- Closes the underside of a toy car's radio controller, a square module with seven snaps.
- Datum: the grid's surface under the module's middle.
- Sockets, 8.4 mm across, z 0 to 4.8: at (-28, ±28), (0, ±28), (28, ±28) and (28, 0).
- Grid pegs, 3.8 mm across and 4 mm high, at (0, 0) and (-28, 0).
- Two grid locks lie below at (14, ±14); their heads are 20.3 mm over the corners and 1.5 mm high.
- The cover above is 68.6 mm square from z 4.8 to 6.8 and holds a circuit board flush in its underside.
- Its four stiff hooks, 3.4 mm wide, hang at x ±19 on the two sides facing ±y. Their outer sides are 34.3 mm from the middle and their barbs 34.7 mm; they catch at z 3.8.
- The next free row of pegs is 56 mm from the middle.
- 20,000 a year, for indoor use.

What lies underneath decides the height. Two lock heads stand 1.5 mm above the grid, so the floor starts at z 1.7 and stays flat over them. It is 1.1 mm thick, which leaves 2 mm of air below the board for solder joints and rivets.

The tray is 71 mm square with 6 mm corners, so its wall surrounds the cover's edge. Seven 8.9 mm holes let the sockets through to the grid. Two of 4.5 mm clear the pegs where the module has no snap.

The cover rests on a narrow ledge at z 4.8. Its hooks do not bend, so each faces a stretch of 1.1 mm wall that a 20 mm slot frees from floor and ledge. The wall springs out by 0.3 mm and closes over the barb. The strain peaks at 1.3 % above the hook's window, where 2.8 mm of the wall's 5.1 mm height is left. ABS takes this, and a two-part injection mould forms all of it, since every slot and window opens downward.

The model, in CadQuery:

```python
"""Controller tray."""

import cadquery as cq

BORE_DRAFT = 0.6
PITCH = 28
PEG_D = 3.8
LAYER = 7.2
SOCKET_D = 8.4
SOCKET_H = 4.8
SOCKET_ROOM = SOCKET_D + 0.5
FLANGE_T = 0.4
TOP = LAYER - FLANGE_T
MODULE_L = 71
MODULE_R = 6
TRAY_BOTTOM = 1.7
TRAY_FLOOR = 1.1
TRAY_RIM = 1.1
TRAY_LEDGE = 2
WINDOW_W = 4
WINDOW_TOP = 4
CATCH_SPAN, CATCH_SLOT = 20, 1.1  # a slot frees the tray's wall at each hook: it bows over the barb with 7 N and 1.3 % of strain
BLOCK_HOOKS_X = 19


def block_plan(width, inset=0):
    return cq.Sketch().rect(MODULE_L - 2 * inset, width - 2 * inset).vertices().fillet(MODULE_R - inset)


def rise(sketch, z0, z1, draft=0):
    """Extrudes a sketch from z0 to z1, narrowing by the draft."""
    return cq.Workplane("XY", origin=(0, 0, z0)).placeSketch(sketch).extrude(z1 - z0, taper=draft)


def edge_hooks(width, x, inset):
    """The hooks' places, moved inward from the edge by the inset."""
    return [(side * x, end * (width / 2 - inset)) for end in (1, -1) for side in (-1, 1)]


PEG_ROOM = PEG_D + 0.8
SNAPS = [(i * PITCH, j * PITCH) for i, j in ((-1, -1), (0, -1), (1, -1), (1, 0), (1, 1), (0, 1), (-1, 1))]
PEGS = [(-PITCH, 0), (0, 0)]


def catch_slots():
    """They part the wall from the floor and the ledge, so that it springs as a beam between their ends."""
    return (
        cq.Workplane("XY", origin=(0, 0, TRAY_BOTTOM))
        .pushPoints(edge_hooks(MODULE_L, BLOCK_HOOKS_X, TRAY_RIM + CATCH_SLOT / 2))
        .rect(CATCH_SPAN, CATCH_SLOT)
        .extrude(SOCKET_H - TRAY_BOTTOM)
    )


def windows():
    y0, y1 = -TRAY_LEDGE - 0.5, 1
    return (
        cq.Workplane("XY", origin=(0, 0, TRAY_BOTTOM))
        .pushPoints(edge_hooks(MODULE_L, BLOCK_HOOKS_X, -(y0 + y1) / 2))
        .rect(WINDOW_W, y1 - y0)
        .extrude(WINDOW_TOP - TRAY_BOTTOM)
    )


def make_controller_tray():
    floor = TRAY_BOTTOM + TRAY_FLOOR
    bottom = cq.Workplane("XY", origin=(0, 0, TRAY_BOTTOM))
    return (
        rise(block_plan(MODULE_L), TOP, TRAY_BOTTOM, BORE_DRAFT)
        .faces("<Z").edges().chamfer(0.4)
        .cut(rise(block_plan(MODULE_L, TRAY_RIM), SOCKET_H, TOP, -BORE_DRAFT))
        .cut(rise(block_plan(MODULE_L, TRAY_LEDGE), SOCKET_H, floor, BORE_DRAFT))
        .cut(bottom.pushPoints(SNAPS).circle(SOCKET_ROOM / 2).extrude(TRAY_FLOOR))
        # room for the grid's pegs
        .cut(bottom.pushPoints(PEGS).circle((PEG_ROOM - 0.1) / 2).extrude(TRAY_FLOOR))
        .cut(catch_slots())
        .cut(windows())
    )


result = make_controller_tray()
```
